- Job: the turning centre of a sewer camera's roll axis. It runs on a fixed spindle and carries fork and motor.
- Datum: the camera socket's face, on the roll axis; z ahead. The fixed neck ends at z = 69.5.
- Bearings on the spindle: two of 25 x 37 x 7 mm, at z = 75.5 to 82.5 and 92 to 99. Shaft seal 30 x 37 x 4 mm at z = 71 to 75; washer 47 mm across, up to z = 70.6.
- Fork: 70 mm bore from z = 90, six radial M3 screws at z = 95.
- Cover tube: 76 mm bore from z = 70, six radial M3 screws at z = 78; the space ahead of z = 90 must stay dry.
- Motor: 10 x 12 mm, 27.5 mm off axis, back to z = 77. Its mount stands on z = 99, with M2.5 screws at (26, ±15). Round each screw a dowel sleeve, 4 mm across, places the mount and reaches 2.5 mm into the hub.
- Load: 130 N across the axis at z = 218, the fork's tips.
- 150 a year.

The push acts far ahead of two bearings only 16.5 mm apart, so the front one takes 130 × 139/16.5 = 1,100 N. Both seats must be true to each other and to the fork's pilot. That makes this a turned part, in 6061 aluminium, hard anodised.

The bearings sit from both ends against an inner rib of 33.6 mm bore; the seal shares the rear seat. A shallow recess takes the washer that keeps grit off the seal.

Outside, a 69.94 mm pilot with a shoulder at z = 90 carries the fork, so the screws only hold it there. Behind the shoulder an O-ring groove seals the cover tube. The tube's own screws lie on the wet side, in blind threads.

Four pockets, 24 mm deep, are milled from the front. One houses the motor; the others save weight. All screws stand between them. At the pilot the pocket corners leave only 0.9 mm of wall, which is the thinnest place.

The part in FreeCAD (millimetres):

```python
"""Roll hub."""

import math
import FreeCAD as App
import Part
from FreeCAD import Vector

BARREL_START = 70
BARREL_BORE_R, BARREL_SCREW_Z, BARREL_SCREWS = 38, 78, range(30, 390, 60)
HUB_GROOVE = (36.8, 86, 88.2)
ROLL_WASHER_D = 47
ROLL_WASHER_SEAT = 0.7
HUB_END = 99
ROLL_BEARINGS = (75.5, 92)
FINE_MODULE = 0.5
PINION_TEETH = 18
ROLL_TEETH = 92
ROLL_CENTRES = FINE_MODULE * (PINION_TEETH + ROLL_TEETH) / 2
MOUNT_SCREWS = [(26, 15), (26, -15)]
FORK_START = 90
FORK_PILOT_R = 35
FORK_SCREW_Z = 95
FORK_SCREWS = (45, 90, 150, 210, 270, 315)
ROLL_POCKETS = (0, 120, 180, 240)
TIGHT = 0.01


def grooved(radius, groove):
    """The four corners of a groove (radius, from, to) in a round face."""
    root, start, end = groove
    return [(radius, start), (root, start), (root, end), (radius, end)]


ROLL_SEAT_R, SKIRT_R = (37 - TIGHT) / 2, BARREL_BORE_R - 0.04  # bearings 6805; hub and fork, under the barrel
ROLL_HUB = [(ROLL_SEAT_R, BARREL_START + ROLL_WASHER_SEAT, 0.3), (ROLL_WASHER_D / 2 + 0.1, BARREL_START + ROLL_WASHER_SEAT),
            (ROLL_WASHER_D / 2 + 0.1, BARREL_START), (SKIRT_R, BARREL_START, 0.5), *grooved(SKIRT_R, HUB_GROOVE), (SKIRT_R, FORK_START),
            (FORK_PILOT_R - 0.03, FORK_START), (FORK_PILOT_R - 0.03, HUB_END, 0.3),
            (ROLL_SEAT_R, HUB_END, 0.4), (ROLL_SEAT_R, ROLL_BEARINGS[1]), (16.8, ROLL_BEARINGS[1]), (16.8, ROLL_BEARINGS[0] + 7),
            (ROLL_SEAT_R, ROLL_BEARINGS[0] + 7)]


def chamfered(section):
    """The corners of a section, with its chamfers worked in."""
    corners = []
    for k, p in enumerate(section):
        for q in (section[k - 1], section[(k + 1) % len(section)]) if len(p) > 2 else ():
            share = p[2] / math.dist(p[:2], q[:2])
            corners.append((p[0] + (q[0] - p[0]) * share, p[1] + (q[1] - p[1]) * share))
        if len(p) == 2:
            corners.append(p)
    return corners


def section(profile):
    points = [Vector(r, 0, z) for r, z in chamfered(profile)]
    return Part.Face(Part.makePolygon(points + points[:1]))


def radial(angle, radius, z):
    """A place on a round piece, and the direction inward."""
    outward = Vector(math.cos(math.radians(angle)), math.sin(math.radians(angle)), 0)
    return outward * radius + Vector(0, 0, z), outward * -1


def spots(z, points):
    """Places on a level face, and the direction down."""
    return [(Vector(x, y, z), Vector(0, 0, -1)) for x, y in points]


def holes(places, diameter, depth):
    return [Part.makeCylinder(diameter / 2, depth, place, direction) for place, direction in places]


hub = section(ROLL_HUB).revolve(Vector(0, 0, 0), Vector(0, 0, 1), 360)

pocket = Part.makeBox(12, 22, 24, Vector(ROLL_CENTRES - 6, -11, HUB_END - 24))
pocket = pocket.makeFillet(5.5, [e for e in pocket.Edges if e.BoundBox.ZLength > 23])
hub = hub.cut([pocket.rotated(Vector(0, 0, 0), Vector(0, 0, 1), a) for a in ROLL_POCKETS])

hub = hub.cut(holes([radial(a, BARREL_BORE_R, BARREL_SCREW_Z) for a in BARREL_SCREWS], 3, 7))
hub = hub.cut(holes(spots(HUB_END, MOUNT_SCREWS), 2.5, 11.5))
hub = hub.cut(holes(spots(HUB_END, MOUNT_SCREWS), 4, 3))
hub = hub.cut(holes([radial(a, FORK_PILOT_R, FORK_SCREW_Z) for a in FORK_SCREWS], 3, 7))

result = hub.removeSplitter()
Part.show(result)
```
